- Closes the right end of a flail mulcher's housing and carries the rotor's bearing. Datum: rotor axis, 290 mm above ground; (rearward, up).
- Housing sheet, 5 mm, welded to the inner face along (−520, 72), (−508, 160), (−300, 175), (−120, 275), (120, 275), (430, 75), (690, 15), (697, −105).
- Bearing: four M16 on a 143 mm square round the axis. The rotor's 60 mm shaft must be fitted from below, with the rotor complete.
- Roller arm: M16 at (375, −15), (385, −85), (490, −15).
- Skid: M12 at (−300, −165), (±110, −215), (340, −215). It carries a filler, 63 mm wide and 16 mm thick, which closes the way in for the shaft up to just below it.
- A 20 mm rod slides in at (−488, 100). A parking stand bolts on at (−430, 105) and (−430, 141), M12.
- Worst load: a lost 2.2 kg flail at 2,000 rpm, about 18 kN, rotating.
- Stones, soil, wet crop. 50 a year.

The lost flail sets the thickness: 2.2 kg × (209 rad/s)² × 0.19 m is about 18 kN, turning 33 times a second. A 16 mm S355 plate takes that at the bearing's bolts, and gives M16 threads a full diameter of depth, so bearing and roller arm need no nuts inside the housing.

The rotor comes in from below, so a slot 64 mm wide runs up from the lower edge and ends in a half round at the axis. It leaves 2 mm either side of the shaft. The bearing's bolts lie 71.5 mm to either side of the axis, well clear of the slot, and the bolted skid ties the two legs together below. The skid's filler must be in place before the rotor turns: without it, the flails can throw stones out through the slot between bearing and skid.

The outline stands about 10 to 20 mm proud of the housing sheet, which leaves a ledge for the weld. The lower edge ends 55 mm above ground, so the replaceable skid meets the soil first.

All of it is one laser profile, with the M16 and M12 holes tapped.

CAD program (CadQuery, mm):

```python
"""Right end plate."""

import math
import cadquery as cq


def corners_of(width, height, centre=(0, 0)):
    return [(centre[0] + i * width / 2, centre[1] + j * height / 2) for i, j in ((-1, -1), (1, -1), (1, 1), (-1, 1))]


def both_sides(half):
    """A symmetric outline from its half with u > 0."""
    return [*half, *((-u, *rest) for u, *rest in reversed(half))]


T16 = 15.88
PIN_PLAY = 0.3  # round a pin in a cut hole
SIDE = "YZ"
ROTOR_AT = (-2600, 290)
ROTOR_SLOT, END_FOOT = 64, -235  # the rotor goes in from below; a filler on the skid then closes each slot
END_OUTLINE = [(125, 295, 60), (440, 95, 60), (712, 35, 15), (716, -115, 10), (660, -115, 10), (640, -75, 20), (470, -90, 40), (390, END_FOOT, 30),
               *both_sides([(ROTOR_SLOT / 2, END_FOOT), (ROTOR_SLOT / 2, ROTOR_SLOT / 2, ROTOR_SLOT / 2 - 0.1)]),
               (-250, END_FOOT, 120), (-440, -40, 100), (-540, 60, 20), (-522, 178, 15), (-300, 195, 60)]
FLANGE_BOLTS = corners_of(143, 143)
ROLLER_ARM_BOLTS = [(375, -15), (385, -85), (490, -15)]
SKID_BOLTS = [(-300, -165), (-110, -215), (110, -215), (340, -215)]
FLAP_ROD_AT = (-488, 100)
FLAP_ROD_D = 20
PARKING_HOLES = [(-430, z - ROTOR_AT[1]) for z in (395, 431)]  # the stand is bolted here to park the mulcher


def outline(plane, corners):
    """A closed wire from its corners, with their roundings."""
    points, ends = [cq.Vector(c[0], c[1]) for c in corners], []
    for k, corner in enumerate(corners):
        p, radius = points[k], corner[2] if len(corner) > 2 else 0
        back = (points[k - 1] - p).normalized()
        on = (points[(k + 1) % len(points)] - p).normalized()
        half = back.getAngle(on) / 2
        reach = radius / math.tan(half)
        middle = p + (back + on).normalized() * (radius / math.sin(half) - radius)
        ends.append((p + back * reach, middle, p + on * reach, radius))
    start = ends[-1][2]
    wire = cq.Workplane(plane).moveTo(start.x, start.y)
    for first, middle, last, radius in ends:
        wire = wire.lineTo(first.x, first.y)
        if radius > 0:
            wire = wire.threePointArc((middle.x, middle.y), (last.x, last.y))
    return wire.close()


result = (
    outline(SIDE, [*END_OUTLINE, (-125, 295, 60)])
    .extrude(T16)
    .pushPoints(FLANGE_BOLTS + ROLLER_ARM_BOLTS)
    .circle(16 / 2)
    .cutBlind(T16)
    .pushPoints(SKID_BOLTS + PARKING_HOLES)
    .circle(12 / 2)
    .cutBlind(T16)
    .pushPoints([FLAP_ROD_AT])
    .circle((FLAP_ROD_D + PIN_PLAY) / 2)
    .cutBlind(T16)
)
```
